A solenoid coil stands on the valve block of our gas flow controller and needs a cover against dust (IP50) and hands. Measure from the top of the block's pad, and along the line from the pad's outlet edge.

The pad is 38 mm long and 35 mm wide. A deck on it, 2 mm high and 31.7 mm wide, runs from the outlet edge to 36.35 mm, with 4.2 mm corner radii. Two M3 threads enter the pad's outlet face, 25 mm apart and 1.7 mm below its top. Beyond that face the block lies 7 mm lower.

The coil's yoke is 31.2 mm across, centred at 16 mm; the stem above it reaches 36.2 mm high. Terminals extend to 35.1 mm. The electronics housing begins at 38.5 mm. The coil's wires leave below the pad's top, through a slot 8 mm wide and 7 mm deep in the middle of the pad's edge next to the housing. A hollow tongue of the housing, which the wires run through, fills the slot's mouth up to the pad's top. The back is flush with a mounting plate; 38 mm of height is free.

The coil gives off up to 6 W continuously in 50 °C air. The cover comes off for coil changes. There is no money for a tool at 1,500 a year.

Six watts under a closed cover calls for metal, and without a tool casting is out. Aluminium 6061-T6 conducts the heat well; it is milled from bar, tumbled and anodised. The inside is 32 mm wide, so the yoke passes with 0.4 mm on each side, and only a thin layer of air lies between yoke and wall there.

Walls and top are 1.5 mm. The pocket is 36.5 mm deep, which clears the stem by about 0.3 mm. Its 4.2 mm corner radii let an 8 mm cutter reach the bottom, and match the deck.

The rim stands on the pad with the deck inside it, 0.15 mm clear at the sides. This locates the cover and puts a step in the way of dust.

The deck is too low for M3 threads, so the outlet wall runs on 6.5 mm below the rim as a tab over the pad's end face. Two 3.2 mm holes in it take the screws. The tab ends 0.5 mm above the lower face of the block. At the full 7 mm it would meet that face with no gap, and one that came out slightly long would hold the rim off the pad and let dust in. The other three sides end at the pad, flush with its edges.

CAD program (FreeCAD, mm):

```python
"""Valve cover.

z = 0 is the top of the pad. x = 0 is the middle of the cover's length, 18.25 mm from
the pad's outlet edge, and +x points to the outlet. SIDE, PAD_TOP and COVER_SCREW_Z are
heights above the block's underside.
"""

import FreeCAD as App
import Part
from FreeCAD import Vector

M3_CLEAR = 3.2
SIDE = 35
PAD_L = 38
PAD_TOP = 42
COVER_H, COVER_WALL, COVER_R, COVER_EDGE = 38, 1.5, 0.8, 0.4
COVER_L = PAD_L + COVER_WALL
COVER_SCREW_PITCH = 25
COVER_SCREW_Z = 40.3
POCKET_R = 4.2
TAB_GAP = 0.5  # between tab and block, so that the rim seats on the pad


def rounded_box(length, width, height, radius, z):
    """Box centred on the Z axis, standing on z, with rounded upright edges."""
    box = Part.makeBox(length, width, height, Vector(-length / 2, -width / 2, z))
    upright = [e for e in box.Edges if e.BoundBox.ZLength > height / 2]
    return box.makeFillet(radius, upright)


cover = rounded_box(COVER_L, SIDE, COVER_H + PAD_TOP - SIDE - TAB_GAP, COVER_R,
                    SIDE - PAD_TOP + TAB_GAP)
top_edges = [e for e in cover.Edges if e.CenterOfMass.z > COVER_H - 0.001]
cover = cover.makeChamfer(COVER_EDGE, top_edges)

# the outlet wall runs on as a tab
cover = cover.cut(Part.makeBox(COVER_L, SIDE, PAD_TOP - SIDE,
                               Vector(-COVER_L / 2 - COVER_WALL, -SIDE / 2, SIDE - PAD_TOP)))

cover = cover.cut(rounded_box(COVER_L - 2 * COVER_WALL, SIDE - 2 * COVER_WALL,
                              COVER_H - COVER_WALL, POCKET_R, 0))

for y in (-COVER_SCREW_PITCH / 2, COVER_SCREW_PITCH / 2):
    cover = cover.cut(Part.makeCylinder(M3_CLEAR / 2, 2 * COVER_WALL,
                                        Vector(COVER_L / 2, y, COVER_SCREW_Z - PAD_TOP),
                                        Vector(-1, 0, 0)))

result = cover.removeSplitter()
Part.show(result)
```
